Customers lift a robot's full water tank out by one hand, and snatch at it: 100 N when filled to the brim, 200 N with the jerk. The handle bridges a finger pocket in the tank's flat top. From the handle's centre the pocket is 50 mm long each way and 24 mm deep, and it spans from 14 mm on one side to 46 mm on the other. Blind bosses for 4.2 mm screws lie at 60 mm to each side, and a closed lid leaves 15 mm above the tank's top. It gets wet with detergent. Two tanks per robot make it 6,000 a year.

Fingers go down the wide side of the pocket and pull up under the bar, so the underside has to be smooth and the bar stiff within 15 mm of height.

I make it a channel, 140 × 20 × 11 mm with 2.4 mm walls, open at the top. The closed face is down and its edges are bevelled 2 mm, so no thin rib cuts into the hand. The 20 mm width leaves 36 mm of the pocket open for the fingers.

It is moulded in PA6-GF30. With the jerk in the middle of the 120 mm between the screws, the moment is 200 × 120/4 = 6 N·m. The bevelled channel has about 910 mm⁴ and its top edge lies 7.1 mm from the neutral line, which makes 47 MPa: safe for this nylon even when damp.

The screws pass through 4.6 mm holes in the floor of the channel, where their heads stay below its rim.

CAD program (FreeCAD, mm):

```python
"""Tank handle. A channel, smooth side down, that bridges the pocket"""

import FreeCAD as App
import Part
from FreeCAD import Vector

CLEAR = {2: 2.4, 3: 3.4, 4: 4.5, 5: 5.5, 2.9: 3.2, 3.5: 3.9, 4.2: 4.6}
HANDLE, HANDLE_WALL, HANDLE_SCREWS = (140, 20, 11), 2.4, [(-60, 0), (60, 0)]


def outline(length, width, r, z, inset):
    """A closed rectangle with corners of radius r, drawn in by inset."""
    u, v = length / 2 - r, width / 2 - r
    arcs = [
        Part.makeCircle(r - inset, Vector(x, y, z), Vector(0, 0, 1), start, start + 90)
        for x, y, start in ((u, v, 0), (-u, v, 90), (-u, -v, 180), (u, -v, 270))
    ]
    edges = []
    for arc, following in zip(arcs, arcs[1:] + arcs[:1]):
        edges.append(arc)
        edges.append(Part.makeLine(arc.valueAt(arc.LastParameter), following.valueAt(following.FirstParameter)))
    return Part.Wire(edges)


(length, width, high), wall = HANDLE, HANDLE_WALL

body = Part.makeLoft(
    [outline(length, width, 8, z, inset) for z, inset in ((0, 2), (2, 0.2), (high, 0))],
    True, True)
channel = Part.makeLoft(
    [outline(length, width, 8, z, inset + wall) for z, inset in ((wall, 1.2), (wall + 1, 0.2), (high, 0))],
    True, True)

part = body.cut(channel)
for x, y in HANDLE_SCREWS:
    part = part.cut(Part.makeCylinder(CLEAR[4.2] / 2, high, Vector(x, y, 0)))

result = part
Part.show(result)
```
